At the driven end of a ball screw slide, 1,200 a year, one part holds the screw's two bearings (28 mm outside, 8 wide each) and centres a servo motor with a 50 mm pilot on the same axis, 41 mm above the base's underside. With y from the part's front to the base's end at 82, the base gives seats 12 high, ledges 15 high from x ±45 outward, M5 threads at x ±36, y 31 and 57, and 6 mm dowels standing 8 out at y 44; a 19 mm hexagon nut turns at y 22 to 30 and a 30 mm coupling at y 31.5 to 66.5, whose clamp screws are reached from the side above 53.5. A 12 mm plate with a 56 mm bore and M6 screws at x ±41, 57 high, covers the end and seats the motor at y 87, with M5 on a 70 circle; in a crash buffers strike the front at x ±36, 54 high, with about 6 kN, and the screw's thrust peaks about as high.

Bearing seat and motor pilot must share an axis, so I put both in one block of 6061 and fine bore them from the finished foot and its dowel hole. Two separate brackets would add their errors at the coupling.

The bearing wall is 21 mm thick. Its 28 H7 seat is 18 deep, against a shoulder of 24 mm bore, so the pair lies 2 mm below the front face and a plate on the four M4 threads can clamp it. The motor wall is 15 thick and carries the M5 and M6 threads. Its 55.96 mm nose centres the cover plate, holds the pilot and ends 0.3 mm short of the motor's seat.

Between the walls lies a chamber 38 wide for nut and coupling. Two 5 mm cheeks tie the walls together and stop at 50 high, so a key can pass over them. Outside the cheeks, open bays give access to the foot screws. One dowel seat is a slot.

CAD program (build123d, mm):

```python
"""Drive housing."""

import math
from build123d import *

PITCH = {3: 0.5, 4: 0.7, 5: 0.8, 6: 1}
CLEAR = {3: 3.4, 4: 4.5, 5: 5.5, 6: 6.6}
BREAK = 0.5  # chamfer on the nose's rim and on the mouths of seats
MOUTH = 0.3  # chamfer on tapped and reamed holes
PLAY = 0.04  # comes off a spigot that centres
DOWEL = 6
DOWEL_FREE = 6.02
DOWEL_SLOT = (8, DOWEL + PLAY)  # length and width of the seat of each second dowel
GAP = 1  # between the rebates and the base's ledges; the shoulder's bore also runs this far past its wall
AXIS_Z = 41  # height of the screw, and of the motor's pocket
WIDTH = 125
SEAT_Z, LEDGE_Z = 12, 15  # heights of the base's seats, and of the ledges outside them
PLATE = 12
HIGH_SCREWS = (41, 57)
POCKET_DEEP = 7
PILOT, MOTOR_CIRCLE = 50, 70  # for a 60 mm servo motor: a bore of 50 H7 for its pilot, and four M5 on a circle of 70
NOSE, NOSE_SHORT = 56, 0.3  # the drive housing's nose centres the cover plate, and ends short of the motor's seat
RAIL_X = 37.5
RAIL_W = 15
SHOULDER_X = RAIL_X + RAIL_W / 2
BEARING_W = 8
FIXED_D = 28
BEARER_X = 46.5  # half width of the block
HOUSING, HOUSING_TOP, BEARING_WALL, MOTOR_WALL = 82, 71, 21, 15
CHAMBER_X, CHEEK, CHAMBER_Z, CHAMBER_R = 19, 5, 23, 8.5
CHEEK_Z = 50  # over the cheeks, a hex key reaches the coupling's screws from the side
REBATE_X, REBATE_Z = SHOULDER_X - GAP, LEDGE_Z + GAP
HOUSING_SCREW_X, HOUSING_SCREWS_AT, HOUSING_DOWELS_AT = 36, (31, 57), 44
BEARINGS_AT, SHOULDER_D = 2, 24  # the pair lies this deep in the housing, against a shoulder of this bore
PILOT_DEEP, PASSAGE, MOTOR_THREAD, FRONT_THREAD = 9, 34, 9.5, 10
RETAINER_HOLES = 28
UP = (0, 0, 1)
DOWN = (0, 0, -1)
FORE = (0, -1, 0)
AFT = (0, 1, 0)
SIDES = (-1, 1)
STANDING = (Align.CENTER, Align.CENTER, Align.MIN)


def mirrored(half):
    return half + [(-x, z, r) for x, z, r in reversed(half)]


def outline(corners):
    """A sketch through the corners, each rounded to its radius."""
    with BuildSketch(mode=Mode.PRIVATE) as sketch:
        Polygon(*[corner[:2] for corner in corners], align=None)
        for radius in sorted({r for _, _, r in corners if r}):
            spots = [corner[:2] for corner in corners if corner[2] == radius]
            fillet([v for v in sketch.vertices() if any(math.dist((v.X, v.Y), spot) < 1e-6 for spot in spots)], radius)
    return sketch.sketch


def pair(x, y, z):
    return [(s * x, y, z) for s in SIDES]


def round_axis(circle, angles, y):
    return [(circle / 2 * math.cos(math.radians(a)), y, AXIS_Z + circle / 2 * math.sin(math.radians(a))) for a in angles]


def housing_holes(z, start=0):
    return [p for y in HOUSING_SCREWS_AT for p in pair(HOUSING_SCREW_X, start + y, z)]


def housing_dowels(z, start=0):
    return pair(HOUSING_SCREW_X, start + HOUSING_DOWELS_AT, z)


def face_holes(place, y):
    return pair(place[0], y, place[1])


def motor_holes(y):
    return round_axis(MOTOR_CIRCLE, (45, 135, 225, 315), y)


def retainer_holes(y):
    return [p for s in SIDES for p in pair(RETAINER_HOLES / 2, y, AXIS_Z + s * RETAINER_HOLES / 2)]


def drilled_depth(m, thread):
    return thread + 3 * PITCH[m]


def facing(places, out):
    return Locations(*[Plane(place, z_dir=out).location for place in places])


def tapped_blind(places, out, m, thread):
    with facing(places, out):
        CounterSinkHole(m / 2, m / 2 + MOUTH, thread, 90)
        Hole((m - PITCH[m]) / 2, drilled_depth(m, thread))


def chamfered(places, out, d, depth, mouth=MOUTH):
    """A reamed or bored seat, or a thread that runs through, with its lead-in."""
    with facing(places, out):
        CounterSinkHole(d / 2, d / 2 + mouth, depth, 90)


def dowel_seats(places, out, depth):
    """A reamed hole for the first dowel, and for the second a slot that points at it."""
    first, second = places
    chamfered([first], out, DOWEL_FREE, depth)
    for grown, deep, taper in ((0, depth, 0), (2 * MOUTH, MOUTH, 45)):
        with BuildSketch(mode=Mode.PRIVATE) as slot:
            SlotOverall(DOWEL_SLOT[0] + grown, DOWEL_SLOT[1] + grown)
        extrude(Plane(second, x_dir=Vector(second) - first, z_dir=-Vector(out)) * slot.sketch, amount=deep, taper=taper, mode=Mode.SUBTRACT)


def plain(places, out, d, depth):
    with facing(places, out):
        Hole(d / 2, depth)


chamber = HOUSING - BEARING_WALL - MOTOR_WALL
nose_end = HOUSING + PLATE - POCKET_DEEP - NOSE_SHORT
with BuildPart() as part:
    section = mirrored([(REBATE_X, SEAT_Z, 0), (REBATE_X, REBATE_Z, 0), (BEARER_X, REBATE_Z, 0), (BEARER_X, HOUSING_TOP, 0)])
    extrude(Plane.XZ * outline(section), amount=HOUSING, dir=AFT)
    with facing([(0, HOUSING, AXIS_Z)], AFT):
        Cylinder((NOSE - PLAY) / 2, nose_end - HOUSING, align=STANDING)
    chamfer(part.faces().sort_by(Axis.Y)[-1].edges(), BREAK)
    with BuildSketch(Plane.XY.offset(CHAMBER_Z)):  # the coupling's chamber, and a bay for the screws at each side
        with Locations((0, BEARING_WALL + chamber / 2)):
            RectangleRounded(2 * CHAMBER_X, chamber, CHAMBER_R)
            with GridLocations(2 * (CHAMBER_X + CHEEK) + BEARER_X, 0, 2, 1):
                RectangleRounded(BEARER_X, chamber, CHAMBER_R)
    extrude(amount=CHEEK_Z - CHAMBER_Z, mode=Mode.SUBTRACT)
    with Locations((0, BEARING_WALL + chamber / 2, CHEEK_Z)):
        Box(WIDTH, chamber, HOUSING_TOP - CHEEK_Z, align=STANDING, mode=Mode.SUBTRACT)
    plain(housing_holes(CHAMBER_Z), UP, CLEAR[5], CHAMBER_Z - SEAT_Z)
    dowel_seats(housing_dowels(SEAT_Z), DOWN, CHAMBER_Z - SEAT_Z)
    chamfered([(0, 0, AXIS_Z)], FORE, FIXED_D, BEARINGS_AT + 2 * BEARING_W, BREAK)
    plain([(0, 0, AXIS_Z)], FORE, SHOULDER_D, BEARING_WALL + GAP)
    tapped_blind(retainer_holes(0), FORE, 4, FRONT_THREAD)
    chamfered([(0, nose_end, AXIS_Z)], AFT, PILOT, PILOT_DEEP, BREAK)
    plain([(0, HOUSING, AXIS_Z)], AFT, PASSAGE, MOTOR_WALL + CHAMBER_R / 2)
    tapped_blind(motor_holes(HOUSING), AFT, 5, MOTOR_THREAD)
    chamfered(face_holes(HIGH_SCREWS, HOUSING), AFT, 6, MOTOR_WALL)

result = part.part
```
